Three 2 mm plywood plates lie face to face on each side of a toy rover's gear box: the box wall, a trim plate and a trim strip. Small round buttons, three a side and 180,000 a year, hold them together and show on the outside as decoration. The aligned holes are 3.67 mm across, with four flats 3.42 mm apart. Counting from the outer face of the strip, a fender bracket begins 2.5 mm further out, and the motor's can begins 6.3 mm further in. A customer pushes each button home with a thumb, without glue or tools.

A stepped round pin does both jobs, and maple dowel turns cleanly at this size and matches the wooden body.

The shank is 3.5 mm across, so the four flats in each plate crush on it by 0.08 mm and hold without glue. It is 5.5 mm long, 0.5 mm less than three full plates, and ends within the wall. The motor is only 0.3 mm beyond the wall, and a 6 mm shank, flush with the inside of full plates, would be too long for thin sheets: three plates 0.2 mm under size make only 5.4 mm, and that shank would meet the motor with the head still 0.3 mm off the strip. At 5.5 mm it stays 0.2 mm short of the motor behind such plates, and still grips 1.2 mm of the wall behind full ones.

The head is 4.5 mm across. That leaves a 0.5 mm ledge all round, which stops on the strip and hides the hole. It is 2 mm high and stays 0.5 mm short of the fender bracket. A 0.3 mm chamfer on the tip leads the shank through three plates that may not line up perfectly.

The model, in build123d:

```python
"""Trim button. Its shank pins the trim strip and trim plate to the box wall, and its head stops on the strip.

Z runs outward from the inside of the wall; the shank's tip is at Z = 0.5, and the strip's outer face at Z = 6.
"""

from build123d import *

PLY = 2.0  # bodywork
LEAD_IN = 0.3  # chamfer on the shank's tip
BUTTON_D = 4.5
BUTTON_SHANK_D, BUTTON_SHANK = 3.5, 5.5  # shorter than the three plates, to clear the motor when sheets run thin


def outline(points, mode=Mode.ADD):
    """A polygon; a third number rounds that corner."""
    face = Face(Wire.make_polygon([p[:2] for p in points]))
    for x, y, *radius in points:
        if radius:
            face = face.fillet_2d(radius[0], [face.vertices().sort_by_distance((x, y, 0))[0]])
    add(face, mode=mode)


def turned(profile):
    """A round piece from its radii and heights."""
    with BuildPart() as piece:
        with BuildSketch(Plane.XZ):
            outline(profile)
        revolve(axis=Axis.Z)
    return piece.part


shank, head, neck = BUTTON_SHANK_D / 2, BUTTON_D / 2, 3 * PLY
tip = neck - BUTTON_SHANK

result = turned([(0, tip), (shank - LEAD_IN, tip), (shank, tip + LEAD_IN), (shank, neck), (head, neck), (head, neck + PLY), (0, neck + PLY)])
```
